- Carries refrigerant across the fin block of a chiller's condenser and back. Eight per machine, 16,000 a year.
- Datum: outer face of the steel plate on the brazing side. The far plate's outer face is 162 mm away.
- Each one uses two holes 30 mm apart, 8.0 mm in the plates and 7.92 mm in the 64 aluminium fins between them. It must slide in freely, then sit tight in every fin to pass heat.
- Both mouths are on the brazing side. Tubes of 6.35 mm outside enter them, end 1 mm behind the datum face and need 8 mm of lap.
- Side panels stand 35.5 mm outside each plate.
- R134a at up to 20 bar. Every brazed joint costs time and can leak.

Bending the tube at the far side avoids a separate bend there, with its two brazed joints. Over eight tubes that saves sixteen joints.

It starts as soft copper tube of 7.5 × 0.8 mm, bent on a CNC bender to a 15 mm radius, which is two diameters and gives the 30 mm spacing. It passes the fins with 0.42 mm to spare.

A bullet then widens both legs to 8.0 mm outside, 0.08 mm more than the fin holes, so every fin is gripped. The widened length is 170 mm and ends 1 mm beyond the far plate.

The bullet leaves a 6.5 mm bore. That is also the brazing socket for a 6.35 mm tube, with 0.075 mm of gap all round, so no fitting is needed. The mouths stand 7 mm out of the plate, which gives the 8 mm lap and lets the torch reach the joint.

At 20 bar the widened wall sees 2 × 6.5 / (2 × 0.75) = 9 MPa.

The model, in build123d:

```python
"""Hairpin. As expanded in the fins; the bullet leaves the bore at the size that takes a 6.35 mm tube.

The origin is the centre of one mouth, 7 mm outside the datum face; z runs towards the far plate.
"""

from build123d import *

HAIRPIN_TUBE = (7.5, 0.8)
BULLET_D = 6.5
EXPANDED_D = 8
EXPANDED_L = 170
TUBE_PITCH = 30
HAIRPIN_LEG = 172


def turned(*profile):
    """A round body from its (radius, z) profile."""
    with BuildPart() as body:
        with BuildSketch(Plane.XZ):
            Polygon(*profile, align=None)
        revolve(axis=Axis.Z)
    return body.part


def swept(path, d, wall, heading=None):
    """A tube along a path. The heading is only for a helix, and isn't used here."""
    with BuildPart() as tube:
        with BuildSketch(Plane(path @ 0, z_dir=heading or path % 0)):
            Circle(d / 2)
            Circle(d / 2 - wall, mode=Mode.SUBTRACT)
        sweep(path=path, is_frenet=heading is not None)
    return tube.part


def u_path(leg):
    with BuildLine(Plane.XZ) as path:
        up = Line((0, 0), (0, leg))
        turn = JernArc(up @ 1, up % 1, TUBE_PITCH / 2, -180)
        Line(turn @ 1, (TUBE_PITCH, 0))
    return path.wire()


d, wall = HAIRPIN_TUBE
with BuildPart() as hairpin:
    add(swept(u_path(HAIRPIN_LEG), d, wall))
    for wide, narrow, mode in ((EXPANDED_D / 2, d / 2, Mode.ADD), (BULLET_D / 2, d / 2 - wall, Mode.SUBTRACT)):
        with Locations((0, 0), (TUBE_PITCH, 0)):
            add(turned((0, 0), (wide, 0), (wide, EXPANDED_L), (narrow, EXPANDED_L + 1), (0, EXPANDED_L + 1)), mode=mode)

result = hairpin.part
```
